Rain gets in through six arm openings in the drone's dome. We need a barrier inside the dome that keeps it from the batteries and electronics in the middle. It lifts off with the dome.

Heights are from the top of the frame plate, radii from the dome's axis. The dome's inner skin is an arc of radius 133.4 about a point at radius 47.5, 4 below the plate's top. The arm openings and their blends break that skin up to 35 high. On the plate, vents reach out to radius 149, and the plate's edge comes in to 160.5 between the arms. A soft foam ring, 5 thick, will be glued to the plate under your part and should be squeezed to 3.4.

There is no load beyond that squeeze. Thirty a year.

The barrier has to join the skin above the openings and land on the plate between the vents and the edge. That makes it a cone, widening from a foot at radius 151.5 to 158.5 up to about 174.

The foot is a flat ring, 7 wide and 1.6 thick, so that it presses evenly on the foam. Its underside is 3.4 above the plate. At the top, a band from 38 to 46 high follows the curve of the dome, with 0.075 left for glue, and bonds above the openings.

A tool for a ring 348 across would not pay at thirty a year, so it is printed in PETG. It stands on its foot. The wall leans out only 24 degrees from upright and prints without support. A solid wall of 1.2 is enough where nothing but spray and the foam push on it.

The part in CadQuery (millimetres):

```python
"""Rain skirt. Bonded into the dome above the arm openings, it stands on the frame plate's foam ring and shuts batteries and electronics off
from the rain. The top of the frame plate is at z = 842 here."""

import math
import cadquery as cq

BOND = 0.15
DOME_WALL = 1.6
FLANK_R = 135
FLANK_CENTRE = (47.5, 838)
SKIRT_R = (151.5, 158.5)
SKIRT_WALL = 1.2
SKIRT_BAND = (880, 884, 888)
SKIRT_SEAL_FITTED = 3.4
FLOOR_Z = 780
UPPER_T = 2
FRAME_H = 60
ROOF_Z = FLOOR_Z + FRAME_H


def make_turned(*profile):
    """Revolves (radius, z) corners about z."""
    return cq.Workplane("XZ").polyline(profile).close().revolve(360, (0, 0), (0, 1))


(inner, outer), foot = SKIRT_R, ROOF_Z + UPPER_T + SKIRT_SEAL_FITTED
band = [(FLANK_CENTRE[0] + math.sqrt((FLANK_R - DOME_WALL - BOND / 2) ** 2 - (z - FLANK_CENTRE[1]) ** 2), z) for z in SKIRT_BAND]

result = make_turned((inner, foot), (outer, foot), *band, *[(r - 1.1 * SKIRT_WALL, z) for r, z in band[::-1]], (outer - 0.6, foot + 1.6),
                   (inner, foot + 1.6))
```
